- This part carries a metering pump's drive on the case floor, and holds motor and pump housing at belt distance.
- Datum: the housing's flat side face is x = 0, x pointing away from the housing; y runs rearward from the housing's front; z is up from the camshaft axis.
- Housing: M4 threads at y 16 and 40, z ±20. The camshaft, 8 across, passes out at y 70.
- Motor: NEMA 23, 56.4 square, pilot 38.1, four M4 on 47.14. Its flange lies in the plane x = 0, its axis at y 128.6, its shaft pointing to +x. It must slide 3 mm along y to tighten the belt.
- Floor: 71.5 below the axis, with 4.5 holes at x -15, y 48 and 140, screwed from below.
- A drip pan 9 high crosses underneath from y 1 to 30.
- Loads: about 2 kg of drive, 34 N of belt pull.
- Dry case, occasional drips. 300 a year.

Housing face and motor flange share one plane, so one flat plate can hold both, and a single bend gives it a foot. It is laser-cut from 3 mm DC01, folded and zinc-plated against drips. One laser program places all holes, which sets the belt centres without machining.

The upright is 154 long and 103.5 high; the foot turns 30 under the housing, over the floor holes. Two M4 clinch nuts in the foot let the screws come from below.

The motor's pilot hole and its four screw holes are slots drawn out 3 mm along the belt. The pilot slot is 38.4 high, so the motor stays level as it slides. A 16 mm hole clears the camshaft.

At the front, an arch 14 high reaches back to y 36. It passes the drip pan with 5 mm above it and 6 mm behind.

CAD program (OpenSCAD, mm):

```openscad
// Motor plate. Here x = 0 is the housing's middle, and its flat side face is x = 32; y and z are the brief's.

$fn = 96;
eps = 0.01;

M4_FREE = 4.5;
CLINCH_M4_HOLE = 5.4;
T = 1.5;
T3 = 3;
FOOT_H = 10;
FLOOR = FOOT_H + T;
HEAD_Z = 83;
HOUSING = [[-32, 32], [0, 98], [-30, 30]];
CAM_Y = 70;
TENSION = 3;
PUMP_CENTRES = 58.6;
PUMP_MOTOR = [CAM_Y + PUMP_CENTRES, 0];  // y, z
PUMP_MOTOR_SCREWS = 23.57;  // NEMA 23, half the spacing
PLATE_SCREWS = [for (y = [16, 40], z = [-20, 20]) [y, z]];
PLATE_FEET = [for (y = [48, 140]) [17, y]];
PLATE_ARCH = [36, 14];  // the plate's front stands clear of the pan

x = HOUSING[0][1] + T3;
foot = FLOOR - HEAD_Z;
top = HOUSING[2][1] + 2;
span = [6, 160];

function arc(centre, r, from, to, steps = 24) =
    [for (i = [0:steps])
        let (a = from + (to - from) * i / steps)
        centre + r * [cos(a), sin(a)]];

// A bent strip, with an inner radius of t.
module fold(span, t) {
    bend = [x - 2 * t, foot + 2 * t];
    translate([0, span[1], 0])
        rotate([90, 0, 0])
            linear_extrude(span[1] - span[0])
                polygon(concat(
                    [[x, top]],
                    arc(bend, 2 * t, 0, -90),
                    [[x - 30, foot], [x - 30, foot + t]],
                    arc(bend, t, -90, 0),
                    [[x - t, top]]
                ));
}

// Cuts a shape, drawn in y and z, through the upright wall.
module through_wall(place) {
    translate([x - T3 - eps, place[0], place[1]])
        rotate([90, 0, 90])
            linear_extrude(T3 + 2 * eps)
                children();
}

// A hole drawn out along y, in which a motor slides.
module slot(d) {
    hull()
        for (y = [-TENSION / 2, TENSION / 2])
            translate([y, 0]) circle(d = d);
}

difference() {
    fold(span, T3);

    translate([-eps, -eps, foot - eps])
        cube([x + 2 * eps, PLATE_ARCH[0] + eps, PLATE_ARCH[1] + eps]);

    through_wall([CAM_Y, 0]) circle(d = 16);

    through_wall(PUMP_MOTOR) slot(38.4);
    for (y = [-1, 1], z = [-1, 1])
        through_wall(PUMP_MOTOR + PUMP_MOTOR_SCREWS * [y, z]) slot(M4_FREE);

    for (place = PLATE_SCREWS)
        through_wall(place) circle(d = M4_FREE);

    for (place = PLATE_FEET)
        translate([place[0], place[1], foot - eps])
            cylinder(d = CLINCH_M4_HOLE, h = T3 + 2 * eps);
}
```
